Behind a flail rotor, a replaceable wear blade levels the soil. This part carries the blade from the head's spine tube. 4 a year.

Datum: the spine's axis, and the machine's middle.

- Spine: 219 mm diameter. The blade's lower edge is 337 mm from its axis.
- Blade: 2,040 wide, 180 deep, 15 thick. It leans 13.7° from upright, its top forward. Its rear face lies 10 mm ahead of the parallel plane through the spine's axis. Eight M16 bolts from the front, 110 above its lower edge, at 130, 390, 650 and 910 each side.
- Four 25 mm lugs surround the spine to a radius of 135, at 373.5 and 526.5 each side.
- A back plate and ribs are welded on behind, so the bolts can't be reached there.
- Push: 121 kN level at the blade's edge.
- Abrasive wet soil; this part should outlast many blades.

The bolts can't be reached from behind, so the holder needs threads of its own. S355 plate 20 mm thick gives M16 a grip of 1.25 diameters.

Its middle plane passes through the spine's axis, so it meets the tube squarely and can be welded on both faces. Spread over the width, the push bends it at the tube, 221 mm above the blade's edge, by 121 kN × 221 mm = 26.7 kN·m. Less the lugs' notches, 1,936 × 20²/6 = 129,000 mm³ remain: 207 MPa for this plate alone. Ribs and back are there for pushes on one corner.

The plate is 183 mm deep and 2,040 wide. It ends 45 mm short of the blade's edge, so the blade wears and the holder doesn't. Driving forward presses the blade against it, which spares the bolts.

Four notches, 26 mm wide, let the lugs in. All is cut by laser in one piece; then the eight holes are tapped.

The part in build123d (millimetres):

```python
"""Blade holder. X (u) runs up the blade's rear face from its lower edge, Y to the left from the machine's middle, Z to the rear. The spine's axis lies at x = 337.2, z = 10."""

from math import asin, atan2, cos, degrees, dist, radians, sin, sqrt, tan
from build123d import *

def polar(p, length, angle):
    return p[0] + length * cos(radians(angle)), p[1] + length * sin(radians(angle))


def heading(p, q):
    return degrees(atan2(q[1] - p[1], q[0] - p[0]))


def both(value):
    return -value, value


def tangent(a, b):
    """The straight from corner a to corner b. A corner is (x, y), or (x, y, r) for an arc about that centre; r < 0 turns right."""
    ra, rb = (*a, 0)[2], (*b, 0)[2]
    side = heading(a, b) - degrees(asin((rb - ra) / dist(a[:2], b[:2]))) - 90
    return polar(a, ra, side), polar(b, rb, side)


def arc_in(before, corner, after, r):
    """The arc of radius r that rounds a corner, as (x, y, r)."""
    way = heading(before, corner)
    turn = (heading(corner, after) - way + 180) % 360 - 180
    r = r if turn > 0 else -r
    return *polar(polar(corner, -r * tan(radians(turn / 2)), way), r, way + 90), r


SIDES = (-1, 1)  # right, left
CHASSIS = 20
LUG = 25
EDGE_BREAK, HAND_ROOM = 0.4, 100  # cut edges that a hand meets are dressed so far with a grinder before painting, also in openings of this length
ARM_Y = 450
FORK = 128
LUG_OFF = (FORK + LUG) / 2  # from a fork's middle to a lug's middle
SPINE = (4095, 585)
SPINE_D = 219
SPINE_RIM = 135
BLADE_TIP = (4025, 255)
BLADE_HALF = 1020
HOLDER_U = (45, sqrt(dist(BLADE_TIP, SPINE) ** 2 - (CHASSIS / 2) ** 2) - SPINE_D / 2)
BLADE_BOLTS = [(110, 260 * (k + 0.5)) for k in range(-4, 4)]


def outline(*corners):
    """A face within straights and tangent arcs, anticlockwise round the corners."""
    ahead = corners[1:] + corners[:1]
    runs = [tangent(a, b) for a, b in zip(corners, ahead)]
    with BuildSketch() as face:
        with BuildLine():
            for corner, (start, end), (onward, _) in zip(ahead, runs, runs[1:] + runs[:1]):
                Line(start, end)
                if len(corner) > 2:
                    TangentArc(end, onward, tangent=Vector(end) - Vector(start))
        make_face()
    return face.sketch


def rounded(points, r, less=0):
    """A polygon's corners as arcs of radius r; less shrinks it all round."""
    arcs = [arc_in(a, b, c, r) for a, b, c in zip(points[-1:] + points, points, points[1:] + points[:1])]
    return [(x, y, radius - less) for x, y, radius in arcs]


def panel(x0, x1, y0, y1, r=0):
    points = [(x0, y0), (x1, y0), (x1, y1), (x0, y1)]
    return outline(*(rounded(points, r) if r else points))


def holes(d, points):
    """Round holes in the sketch at hand."""
    with Locations(*points):
        Circle(d / 2, mode=Mode.SUBTRACT)


def break_edges(part, openings=True):
    """Chamfers the plate at hand on both faces, round its outline and its long openings."""
    faces = part.faces().filter_by(Axis.Z).sort_by(Axis.Z)
    wires = [w for face in (faces[0], faces[-1]) for w in (face.wires() if openings else [face.outer_wire()]) if max(w.bounding_box().size) > HAND_ROOM]
    chamfer([edge for w in wires for edge in w.edges()], EDGE_BREAK)


HEAD_LUGS = [s * (ARM_Y + off) for s in SIDES for off in both(LUG_OFF)]

notch = HOLDER_U[1] + SPINE_D / 2 - SPINE_RIM
with BuildPart() as part:  # drawn in u and y; with the back, the ribs and the spine it makes a closed wedge
    with BuildSketch():
        add(panel(*HOLDER_U, *both(BLADE_HALF)))
        with Locations(*[(notch, y) for y in HEAD_LUGS]):
            Rectangle(SPINE_RIM, LUG + 1, align=(Align.MIN, Align.CENTER), mode=Mode.SUBTRACT)
        holes(16, BLADE_BOLTS)
    extrude(amount=CHASSIS)
    break_edges(part)

result = part.part
```
